- Upright at a rear corner of a therapy cart's welded frame. It helps carry a robot arm and holds the rear panel.
- Datum: top of the steel sole plate on which it stands. 
- Side rails, 30 mm square, meet its front face with their tops at 125.4, 365.4, 585.4 and 811 mm.
- Cross rails of the same section meet its inner face, centred at 351 and 796 mm.
- The rear panel's M4 screws enter the rear face on its centre line at 46, 286, 526 and 766 mm. The panel comes off for service.
- Worst load: 0.8 kN downward, with the arm stretched diagonally.
- Indoors; 240 a year.

The rails are 30 mm square, so a 30 x 30 x 2 mm S235 tube gives every joint a face of equal width to weld on. Only 22 mm of it is flat between the 4 mm corners, so the welds down the rails' sides must fill the grooves there. It is sawn square to 811 mm, which brings its top level with the highest rails.

Strength does not decide the wall: 0.8 kN on about 200 mm² beside a screw hole is 4 MPa. The rails bring it in at the front face, 15 mm off the tube's axis, and those 12 N m on a section modulus of about 1,700 mm³ add 7 MPa. The sum of 11 MPa is far below the steel's yield of 235 MPa. The screws decide the wall. An M4 thread cut in 2 mm of steel has fewer than three turns and would wear out as the panel comes and goes. I drill four 6 mm holes for blind rivet nuts instead, through the rear wall only, so the front face stays whole for the rails. A jig sets the holes from the foot, because the panel's holes must meet both posts.

CAD program (build123d, mm):

```python
"""Rear post."""

from types import SimpleNamespace
from build123d import *

BASE_T = 8
SKIRT_H = 20
CASTOR_H = 100
BASE_Z = CASTOR_H + SKIRT_H + BASE_T
REAR_SCREW_Z = (180, 420, 660, 900)
TUBE, TUBE_WALL, TUBE_R = 30, 2, 4
PANEL_NUT = SimpleNamespace(m=4, hole=6, head=0.5, deep=10, threaded=4.5, neck=4.7)  # blind rivet nuts with reduced heads
SOLE_T = 6
POST_Z = BASE_Z + SOLE_T
REAR_POST_TOP = 945
DOWN = (Align.CENTER, Align.CENTER, Align.MAX)


def drill(places, d, depth):
    with Locations(*places):
        Cylinder(d / 2, depth, align=DOWN, mode=Mode.SUBTRACT)


def square_tube(length):
    with BuildPart() as tube:
        with BuildSketch():
            RectangleRounded(TUBE, TUBE, TUBE_R)
            RectangleRounded(TUBE - 2 * TUBE_WALL, TUBE - 2 * TUBE_WALL, TUBE_R - TUBE_WALL, mode=Mode.SUBTRACT)
        extrude(amount=length)
    return tube.part


def on_tube(x, heights):
    return [Pos(x, -TUBE / 2, z) * Rot(90, 0, 0) for z in heights]


REAR_POST_HOLES = on_tube(0, [z - POST_Z for z in REAR_SCREW_Z])

with BuildPart() as post:
    add(square_tube(REAR_POST_TOP - POST_Z))
    drill(REAR_POST_HOLES, PANEL_NUT.hole, 2 * TUBE_WALL)

result = post.part
```
